This is the belly of a small rover. It carries the gearbox, ties the two side frames together at the bottom, and slides over stones with up to the whole 45 N of the rover on it.

Take the plane of the gearbox's feet as zero height. The feet have M2.5 threads at 5 mm either side of the middle, 7.5 mm in front of the rover's centre and 26.8 behind it. The frames' inner faces are 26 mm from the middle. Their M3 screws come in at zero height, 20 mm in front of and behind the centre, with 5.5 mm of thread. The frames end 4 mm below zero, and nothing should hang lower.

Above the feet the gearbox bulges: its flanks are round, 14.15 mm in radius, about lines 11.25 mm either side of the middle and 16 up. On the right, from 10 mm in front of the centre to 14.5 behind it, the spur gear's housing leaves this round 17.17 mm out from the middle and 3.15 up, and rises outward from there in a flat at 24.7 degrees.

It should come off with the gearbox still on it. Two a year.

Stones will scrape this piece, so I choose acetal, which slides well and can be milled from plate and tapped.

The feet and the frames' edges leave 4 mm for the floor. That suits the gearbox, whose four screws come from below with their heads countersunk flush. It is too thin for the frame screws, which enter its edges at the level of the top face. I leave a rail along each side, 7.5 mm wide and 7.5 high in all. An M3 thread then has 2.5 mm of plastic below it and 2 above.

The rails cannot be higher or wider at will, because the gearbox's round flank passes 0.3 mm from their inner corner, and the flat under the spur gear's housing only 0.24 mm from the right one's.

The plate is 52 mm wide, to fit between the frames, and 64 long. Undoing the four side screws frees it from the frames, together with the gearbox.

CAD program (CadQuery, mm):

```python
"""Skid plate. Heights count from the ground, so that the gearbox's feet, the brief's zero, stand at z = 72; the rover's front is toward -y."""

import cadquery as cq

PITCH = {2: 0.4, 2.5: 0.45, 3: 0.5, 4: 0.7}
CLEAR = {2: 2.4, 2.5: 2.9, 3: 3.4, 4: 4.3}
SUNK = {2.5: (5.6, 1.55, 1.5), 3: (6.72, 1.86, 2)}  # ISO 10642
FRAME_X = 26
BELLY, SKID_T, SKID_Y, RAIL_W, RAIL_H, SKID_SCREW = 68, 4, 32, 7.5, 7.5, (20, 72)
PLATE_Y = (-10, -5)
BOX_Y = (14.5, 29.5)
BOX_FLOOR = 24.1
FOOT_X = 5
LOW = True, True, False
SKID_TOP = BELLY + SKID_T


def tapped(body, plane, points, d, depth):
    """Blind tapped holes: the thread at its full diameter, then the tap drill two pitches deeper."""
    return (
        body.copyWorkplane(cq.Workplane(plane))
        .pushPoints(points)
        .cboreHole(d - PITCH[d], d, depth, depth + 2 * PITCH[d])
    )


BOX_FOOT_Y = (BOX_FLOOR + BOX_Y[1]) / 2
SKID_FEET = [(side * FOOT_X, y) for y in (sum(PLATE_Y) / 2, BOX_FOOT_Y) for side in (1, -1)]

skid = (
    cq.Workplane("XY", origin=(0, 0, BELLY))
    .box(2 * FRAME_X, 2 * SKID_Y, RAIL_H, centered=LOW)
    .edges("|Z")
    .fillet(2)
)
skid = skid.cut(
    cq.Workplane("XY", origin=(0, 0, SKID_TOP)).box(2 * (FRAME_X - RAIL_W), 2 * SKID_Y, RAIL_H, centered=LOW)
)

# Countersunk from below, where the workplane's y runs toward the rover's front
underside = cq.Plane(origin=(0, 0, BELLY), xDir=(1, 0, 0), normal=(0, 0, -1))
skid = (
    skid.copyWorkplane(cq.Workplane(underside))
    .pushPoints([(x, -y) for x, y in SKID_FEET])
    .cskHole(CLEAR[2.5], SUNK[2.5][0], 90)
)

for x in (1, -1):
    side = cq.Plane(origin=(x * FRAME_X, 0, SKID_SCREW[1]), xDir=(0, 1, 0), normal=(x, 0, 0))
    skid = tapped(skid, side, [(y * SKID_SCREW[0], 0) for y in (1, -1)], 3, 6.3)

result = skid
```
